Five blades of a wind turbine stand on this part, which turns the generator shaft. Heights in mm from the plane under the blade roots.

- Blades: every 72°. Each has two 10 mm steel sleeves, at radius 39 and 65, standing 5 below the root. M6 screws clamp them at 7 N m, with nuts underneath.
- Shaft: 19.97 across up to -1, then M16. Its key, 6 wide and 14 long, stands out 2.5 and starts at -17.5. A 25 mm sleeve carries the part at -18.
- Above: a 40 mm washer presses on a 30 × 2 O-ring, to keep rain out.
- Below: a 40 mm shaft seal at -19.3 needs a roof. It sits in a nose 49.5 across, whose top lies at -19.5; round that the generator's top lies at -25.

Loads: 800 N sideways at 17.5 up, 30 N m braking, and 5,200 N outward per blade at 1,400 rpm. Keep it light. 4,000 a year.

Low weight and firm seats for steel sleeves point to 6061-T6. The disc, 146 by 12 mm, weighs about 0.5 kg; in steel it would be 1.6 kg. It is turned, then broached and drilled.

Ten seats, 10.1 mm across and 5 mm deep, take the sleeves as dowels, so the screws carry no shear. At 1,400 rpm a seat bears 52 MPa (2,600 N / 10 × 5 mm). Each screw presses its sleeve on the seat's floor with about 5.8 kN (7 N m / 0.2 × 6 mm), or 166 MPa on 35 mm²; the alloy yields at some 275. 

A 36 mm boss underneath lengthens the bore to 18 mm, since a 14 mm key would not fit in 12. The key's flank bears 150 MPa (3,000 N / 2.5 × 8 mm).

The O-ring groove surrounds both bore and keyway. It is 1.5 mm deep and squeezes the 2 mm ring by a quarter. The disc itself roofs the shaft seal.

The part in OpenSCAD (millimetres):

```openscad
// Hub plate.

$fn = 96;

BLADES = 5;
BLADE_SCREW_R = [39, 65];
BLADE_CLEAR_D = 6.6;  // clearance hole for M6, ISO 273
ROOT_SLEEVE_D = 10;
DOWEL_L = 5;  // the sleeves stand out of the root as dowels into the hub plate
DOWEL_PLAY = 0.1;
DOWEL_SEAT_D = ROOT_SLEEVE_D + DOWEL_PLAY;
HUB_D = 146;
HUB_T = 12;
HUB_BOSS_D = 36;
HUB_BOSS_H = 6;
HUB_RING_D = 30;
HUB_GROOVE_W = 3;
HUB_GROOVE_DEPTH = 1.5;
EDGE = 0.5;  // chamfers of turned pieces
ROOT_RADIUS = 1;  // inside corners of turned pieces
BEARING_BORE = 20;
KEY_B = 6;
KEY_IN_HUB = 2.8;

eps = 0.01;
HUB_H = HUB_T + HUB_BOSS_H;

module turned_hub() {
    bore_r = BEARING_BORE / 2;
    hub_r = HUB_D / 2;
    boss_r = HUB_BOSS_D / 2;

    rotate_extrude($fn = 240)
        polygon(concat(
            [
                [bore_r, -EDGE],
                [bore_r + EDGE, 0],
                [hub_r - EDGE, 0],
                [hub_r, -EDGE],
                [hub_r, -HUB_T + EDGE],
                [hub_r - EDGE, -HUB_T]
            ],
            // fillet at the root of the boss
            [for (a = [90 : 7.5 : 180])
                [boss_r + ROOT_RADIUS + ROOT_RADIUS * cos(a),
                 -HUB_T - ROOT_RADIUS + ROOT_RADIUS * sin(a)]],
            [
                [boss_r, -HUB_H + EDGE],
                [boss_r - EDGE, -HUB_H],
                [bore_r + EDGE, -HUB_H],
                [bore_r, -HUB_H + EDGE]
            ]
        ));
}

module keyway() {
    translate([0, -KEY_B / 2, -HUB_H - eps])
        cube([BEARING_BORE / 2 + KEY_IN_HUB, KEY_B, HUB_H + 2 * eps]);
}

module blade_screw_places() {
    for (k = [0 : BLADES - 1], r = BLADE_SCREW_R)
        rotate([0, 0, 360 * k / BLADES])
            translate([r, 0, 0])
                children();
}

module blade_screw_hole() {
    translate([0, 0, -HUB_T - eps])
        cylinder(d = BLADE_CLEAR_D, h = HUB_T + 2 * eps);
    translate([0, 0, -DOWEL_L])
        cylinder(d = DOWEL_SEAT_D, h = DOWEL_L + eps);
}

module groove() {
    translate([0, 0, -HUB_GROOVE_DEPTH])
        linear_extrude(HUB_GROOVE_DEPTH + eps)
            difference() {
                circle(HUB_RING_D / 2 + HUB_GROOVE_W);
                circle(HUB_RING_D / 2);
            }
}

difference() {
    turned_hub();
    keyway();
    blade_screw_places() blade_screw_hole();
    groove();
}
```
